- Strengthens one face of a helicopter blade where it is bolted into its grip.
- Datum: the rotor's axis, with x outwards along the blade's pitch axis, y to the leading edge and z up on the lower rotor, but down on the upper one, which turns the other way. This piece is for the -z face.
- The blade is a symmetric section, 12 % thick on a 140 mm chord, with the pitch axis 32 mm behind the leading edge. Its solid aluminium nose is 45 mm deep and starts at x 180. Thin skins follow behind it from x 320. Up to there a plastic cuff, flush with the skins, fills the room behind the nose, and the plate is bonded to it too.
- The grip's fork is 30 mm wide inside, centred on the blade, and ends at x 246. Its floor is at x 176, with 5.2 mm radii in the corners. Two 10 mm fitted bolts cross it at x 193 and 233.
- The blade pulls outwards with 22 kN and also bends edgewise once a turn.
- It is bonded on, with 0.1 mm for the glue.
- 120 a year, used outdoors.

The nose is about 17 mm thick at the bolts and the fork is 30 mm wide, so each face needs a filler that also carries load. This plate is 6.5 mm thick there, with a flat outside that leaves 0.05 mm to the fork. At the inboard end a square outer edge at x 180 would run 0.09 mm into the radius at the fork's floor. That edge therefore has a 1 mm chamfer, which leaves nearly 0.05 mm there too. With a plate on both faces the bolts bear on nearly 30 mm of metal: 11 kN / (10 × 29.7) = 37 MPa.

Beyond the fork it widens to 104 mm behind the leading edge and so laps onto the skins, which stiffens the blade edgewise where the skins begin. It then narrows and thins to 1.1 mm at x 450, so that the load enters the glue gradually.

The inner face follows the blade's curve. That calls for milling from both sides, in 7075-T6 for strength. The bolt holes are reamed.

CAD program (CadQuery, mm):

```python
"""Right hand root plate."""

import math
import cadquery as cq

CHORD, THICKNESS, PITCH_AXIS = 140, 0.12, 32  # NACA 0012; the axis lies 32 behind the leading edge
BLADE_FROM = 320
SPAR_W = 45
SKIN_FROM = 35
SKIN_R = 700
BOND = 0.1
ROOT_FROM, ROOT_TO, ROOT_EDGE, ROOT_TAPER, ROOT_CHORD = 180, 450, 1.2, 180, (4, 60, 104)  # chord: front edge, rear edge in the fork and at its widest
BLADE_BOLTS = (193, 233)
FORK_GAP = 30
GRIP_TO = 246


def half_thickness(s, chord=CHORD):
    """NACA four-digit half thickness at s behind the leading edge; the trailing edge is left 1.2 thick."""
    u = s / chord
    return 5 * THICKNESS * chord * (0.2969 * math.sqrt(u) - 0.126 * u - 0.3516 * u ** 2 + 0.2843 * u ** 3 - 0.1036 * u ** 4) + 0.6 * u


def blade_height(s, depth=0):
    """The blade's half thickness. Behind the spar's crest it is the arc that the skins are rolled to, and is given at a depth under the outside."""
    return half_thickness(s) if s < SKIN_FROM else half_thickness(SKIN_FROM) - SKIN_R + math.sqrt((SKIN_R - depth) ** 2 - (s - SKIN_FROM) ** 2)


def root_face(x, s):
    """The height of a root plate's outside, before its flat for the fork is cut."""
    return ROOT_EDGE + blade_height(s) * (1 + (ROOT_TO - x) / ROOT_TAPER)


def root_seat(x, s):
    return blade_height(s) + BOND


def under_curve(x, height):
    """The section at x between the chord's plane and a surface."""
    stations = [(1.5 + 0.3 * k) ** 2 for k in range(31)]
    top = [(PITCH_AXIS - s, height(x, s)) for s in stations]
    return (
        cq.Workplane("YZ", origin=(x, 0, 0))
        .spline(top, parameters=list(range(len(top))))
        .lineTo(top[-1][0], 0)
        .lineTo(top[0][0], 0)
        .close()
    )


def blade_plan(corners, height):
    """A plate from (x, distance behind the leading edge, radius) corners."""
    points = [(x, PITCH_AXIS - s) for x, s, r in corners]
    plate = cq.Workplane("XY").polyline(points).close().extrude(height)
    for (x, y), (_, _, r) in zip(points, corners):
        plate = plate.edges(cq.selectors.NearestToPointSelector((x, y, height / 2))).fillet(r)
    return plate


front, rear, widest = ROOT_CHORD
flat, bevel = FORK_GAP / 2 - 0.05, 1  # the outside's height in the fork; the chamfer that clears the radius at the fork's floor
plan = [(ROOT_FROM, front, 6), (ROOT_TO, front, 20), (ROOT_TO, SPAR_W, 20), (BLADE_FROM + 30, widest, 30), (BLADE_FROM - 30, widest, 30), (GRIP_TO, rear, 40), (ROOT_FROM, rear, 6)]

outside = cq.Solid.makeLoft([under_curve(x, root_face).val() for x in (ROOT_FROM - 2, ROOT_TO + 2)], True)
fork_bevel = (
    cq.Workplane("XZ")
    .polyline([(ROOT_FROM - 1, flat - bevel - 1), (ROOT_FROM + bevel + 1, flat + 1), (ROOT_FROM - 1, flat + 1)])
    .close()
    .extrude(40, both=True)
)
seat = under_curve(ROOT_FROM - 2, root_seat).extrude(ROOT_TO)
bolts = cq.Workplane("XY").pushPoints([(x, 0) for x in BLADE_BOLTS]).circle(5).extrude(20)

doubler = (
    cq.Workplane(obj=outside)
    .intersect(blade_plan(plan, flat))
    .cut(fork_bevel)
    .cut(seat)
    .cut(bolts)
    .mirror("XY")
)

result = doubler
```
